- Holds a 1.5 kg detector out from a slotted upright plate, with a hinge at its tip for aiming.
- Datum: centre of the mounting face; x outward, y parallel to the hinge axis.
- Mounting: flat against the plate. A bar in one slot offers two M5 threads 56 mm apart, 28 mm above the datum. The same part is also used turned a quarter about x.
- Hinge axis: at x 112, z −46. A fork 8 mm wide with ears of 10 mm radius closes on the part there by an M6 screw.
- End stop: the fork carries a 4 mm pin at 9 mm radius. Travel is ±45° about the position where the pin points 45° below x.
- Loads: 10 N m at the mounting face, 6 N m held about the hinge, and 5.9 N m of sideways bending where the fork's grip ends.
- Indoors, handled by visitors. Volume: 100 a year.

A flat plate, a curved limb and an eye in one piece would waste most of a block, about 2.1 kg for a part of 0.22 kg. At 100 a year I sand cast it in A356, lying on its side and parted along the middle, with 3° draft on the limb. The back, holes and eye are then milled, and the part is tumbled and powder coated. The tongue's faces, the notch and the hinge hole are masked: a coat of 0.06 to 0.1 mm a side would make the tongue 8.06 to 8.14 mm thick, too much for the fork, and would jam the pin in its notch.

The plate is 70 mm square with four 5.5 mm holes on a 56 mm square, so two always meet the bar in either position. The screw heads are sunk about 4 mm.

The limb tapers from 21 x 20 to 16.5 x 18 mm as the bending falls off. The tongue is milled to 7.94 mm, an easy fit in the fork. Sideways bending gives 5900 / (16.5 x 7.94² / 6) = 34 MPa there.

A 4.1 mm wide notch, curved about the hinge, lets the pin travel ±45°.

The model, in CadQuery:

```python
"""Arm."""

import math
import cadquery as cq

SIDES = (-1, 1)
CLEARANCE = {3: 3.4, 4: 4.5, 5: 5.5, 6: 6.6}
STOP_D = 4
WALL_PLATE, WALL_T, WALL_HOLES, WALL_CORNER = 70, 10, 56, 4
WALL_SEAT, WALL_BORE = 5, 9.5
WALL_DRAFT = 1.5
ELBOW_X, ELBOW_Z = 112, -46
ARM_PATH = ((4, 0), (61, -19), (112, -45))  # an arc through root, middle and tip
ARM_ROWS = ((0, 21, 20), (0.25, 19, 18.5), (0.5, 18, 18), (0.75, 17.5, 18), (1, 16.5, 18))  # place on the arc, height, width
ARM_ROUND, ARM_DRAFT, ARM_BLEND = 4.5, 3, 4
EYE_R, TONGUE_T, SHOULDER_R = 10, 7.94, 12
PIVOT_HOLE = 6.2
ELBOW_SWING = 45
STOP_R, STOP_ANGLE = 9, -45  # place of the elbow's stop pin
STOP_SLIP = STOP_D + 0.1


def arm_section(height, width):
    """A rounded section with draft both ways from the parting; x is its height."""
    lean = width / 2 * math.tan(math.radians(ARM_DRAFT))
    h, w = height / 2, width / 2
    points = [(h, 0), (h - lean, w), (lean - h, w), (-h, 0), (lean - h, -w), (h - lean, -w), (h, 0)]
    return cq.Sketch().polygon(points).vertices("not(<X or >X)").fillet(ARM_ROUND).reset()


def arm_casting():
    """Wall plate, curved arm and eye as cast, parted on y = 0; but the back is drawn as milled, without its casting stock."""
    path = cq.Edge.makeThreePointArc(*[cq.Vector(x, 0, z) for x, z in ARM_PATH])
    lean = WALL_PLATE / 2 * math.tan(math.radians(WALL_DRAFT))
    half = WALL_PLATE / 2
    outline = (
        cq.Sketch()
        .polygon([(0, -half - lean), (half, -half), (half, half), (0, half + lean), (-half, half), (-half, -half), (0, -half - lean)])
        .vertices("not(<Y or >Y)")
        .fillet(WALL_CORNER)
        .reset()
    )
    profile = (
        cq.Workplane("XY")
        .polyline([(0, -half), (WALL_T - lean, -half), (WALL_T, 0), (WALL_T - lean, half), (0, half)])
        .close()
        .extrude(WALL_PLATE, both=True)
    )
    plate = cq.Workplane("YZ").placeSketch(outline).extrude(WALL_T + lean).intersect(profile)

    sections = []
    for t, height, width in ARM_ROWS:
        tangent = path.tangentAt(t)
        plane = cq.Plane(path.positionAt(t), cq.Vector(0, 1, 0).cross(tangent), tangent)
        sections.append(arm_section(height, width).moved(plane.location))
    beam = cq.Workplane("XY").placeSketch(*sections).loft()

    eye = (
        cq.Workplane("XZ", origin=(ELBOW_X, 0, ELBOW_Z))
        .circle(EYE_R)
        .extrude(TONGUE_T / 2 + 2, both=True, taper=ARM_DRAFT)
    )
    return (
        plate.union(beam)
        .edges(cq.selectors.BoxSelector((WALL_T - 0.5, -15, -15), (WALL_T + 0.5, 15, 15)))
        .fillet(ARM_BLEND)
        .union(eye)
    )


def polar(radius, angle):
    """The point at a radius and an angle in degrees."""
    return radius * math.cos(math.radians(angle)), radius * math.sin(math.radians(angle))


arm = arm_casting()

seats = cq.Workplane("YZ", origin=(WALL_SEAT, 0, 0)).rarray(WALL_HOLES, WALL_HOLES, 2, 2)
arm = arm.cut(seats.circle(CLEARANCE[5] / 2).extrude(-WALL_T))
seats = cq.Workplane("YZ", origin=(WALL_SEAT, 0, 0)).rarray(WALL_HOLES, WALL_HOLES, 2, 2)
arm = arm.cut(seats.circle(WALL_BORE / 2).extrude(WALL_T))

for s in SIDES:
    shoulder = cq.Workplane("XZ", origin=(ELBOW_X, s * TONGUE_T / 2, ELBOW_Z)).circle(SHOULDER_R).extrude(-s * WALL_T)
    arm = arm.cut(shoulder)  # the tongue's friction faces

pivot = cq.Workplane("XZ", origin=(ELBOW_X, 0, ELBOW_Z)).circle(PIVOT_HOLE / 2).extrude(TONGUE_T, both=True)
start, end = STOP_ANGLE - ELBOW_SWING, STOP_ANGLE + ELBOW_SWING
inner, outer = STOP_R - STOP_SLIP / 2, STOP_R + STOP_SLIP / 2
slot = (
    cq.Workplane("XZ", origin=(ELBOW_X, 0, ELBOW_Z))
    .moveTo(*polar(outer, start))
    .threePointArc(polar(outer, STOP_ANGLE), polar(outer, end))
    .tangentArcPoint(polar(inner, end), relative=False)
    .threePointArc(polar(inner, STOP_ANGLE), polar(inner, start))
    .tangentArcPoint(polar(outer, start), relative=False)
    .close()
    .extrude(TONGUE_T, both=True)
)
arm = arm.cut(pivot).cut(slot)

result = arm
```
